This panel closes the rear of the vehicle's base and forms the ledge on top of it. Heights are from the floor; depths are from the panel's outer face.

Behind it stands a steel bulkhead, its face 2 mm in, with M6 threads at heights 105 and 275, on the middle and 390 each side. The corner covers begin 412 each side of the middle. A rubber safety edge below reaches up to 74. The ledge's top is at 305.

A waist cover stands on the ledge, with its wall 150 in. Beyond 388 each side its ends slant further in at 45 degrees, starting 154 in. Its foot needs three M5 threads, 138 in, on the middle and 360 each side. Two M12 towing eyes screw into steel pads right under the ledge, 324 each side and 28 in. They pull with 450 N, which the pads take. The panel is wiped every shift and comes off for service.

One sheet with one bend makes both wall and ledge: 2 mm stainless 304, cut by laser and folded to a 2 mm inner radius. It is 823 wide, which leaves half a millimetre to each seam line. The wall hangs to 75, just over the safety edge.

The ledge runs 165 in, so it ends 15 behind the waist cover's straight wall and no gap shows there. Under the slanted ends that depth is too short: at the panel's edge the cover stands 177.5 in, which would leave an open triangle of 12.5 by 12.5 at each end. So the ledge has a tab at each end, from 390 each side out to the panel's edge, that runs 185 in and ends 7.5 behind the cover. Three 6.4 mm holes take press-in nuts for that cover's foot, because nobody can hold a loose nut under the ledge.

The towing eyes pass through 13.5 mm holes and clamp the sheet onto the pads. The pull therefore goes into the chassis and not into the panel.

Six 7 mm holes hold the wall to the bulkhead. With M6 screws they give half a millimetre each way, enough to even out the seams. The screws go in from outside, so the panel can be taken off for service.

The part in OpenSCAD (millimetres):

```openscad
// Rear end panel.

$fn = 96;

HALF_L = 1200;
SKIN = 2;
SKIN_R = 2;
SEAM = 0.5;
SKIRT_Z = 75;
BASE_Z = 305;
END_SEAM_X = 412;
END_FLANGE = 165;
TAB_X = 390;  // the ledge's tabs: where they begin each side
TAB_END = 185;  // and how far in they run
SKIN_ROWS = [105, 275];
PANEL_SCREWS_X = [-390, 0, 390];
SKIN_HOLE = 7;  // M6, ISO 273 coarse, so that the seams can be evened out
WAIST_Y = 1050;
WAIST_FOOT_SCREWS = [for (x = [-360, 0, 360]) [x, -WAIST_Y - 12]];
WEB = 4;
WEB_Y = HALF_L - SKIN - WEB;
NOSE_RIB_X = 300;
PAD = 44;
TOW_EYES = [for (s = [-1, 1]) [s * (NOSE_RIB_X + (WEB + PAD) / 2), WEB_Y - PAD / 2]];  // on the ledge
CLEAR = 13.5;  // M12
CLINCH = 6.4;  // shank of M5 self-clinching nuts
eps = 0.01;

eyes = true;

function arc(c, r, from, to, steps = 24) =
    [for (i = [0:steps]) let (a = from + (to - from) * i / steps) c + r * [cos(a), sin(a)]];

// Holes through the ledge, along z.
module through(spots, d) {
    for (p = spots)
        translate([p[0], p[1], BASE_Z - SKIN - eps])
            cylinder(d = d, h = SKIN + 2 * eps);
}

// The section of the bent sheet: ledge and skirt, SKIN_R inside the bend.
module sheet_section() {
    bend = [SKIN + SKIN_R, BASE_Z - SKIN - SKIN_R];
    polygon(concat(
        [[END_FLANGE, BASE_Z]],
        arc(bend, SKIN_R + SKIN, 90, 180),
        [[0, SKIRT_Z], [SKIN, SKIRT_Z]],
        arc(bend, SKIN_R, 180, 90),
        [[END_FLANGE, BASE_Z - SKIN]]
    ));
}

module panel() {
    difference() {
        union() {
            rotate([90, 0, 90])
                linear_extrude(height = 2 * (END_SEAM_X - SEAM), center = true)
                    sheet_section();
            // tabs under the waist cover's slanted ends
            for (x = [TAB_X, -(END_SEAM_X - SEAM)])
                translate([x, END_FLANGE - eps, BASE_Z - SKIN])
                    cube([END_SEAM_X - SEAM - TAB_X, TAB_END - END_FLANGE + eps, SKIN]);
        }
        for (x = PANEL_SCREWS_X, z = SKIN_ROWS)
            translate([x, -eps, z])
                rotate([-90, 0, 0])
                    cylinder(d = SKIN_HOLE, h = SKIN + 2 * eps);
        through([for (p = WAIST_FOOT_SCREWS) [p[0], p[1] + HALF_L]], CLINCH);
        if (eyes)  // for the tow eyes
            through([for (p = TOW_EYES) [p[0], HALF_L - p[1]]], CLEAR);
    }
}

panel();
```
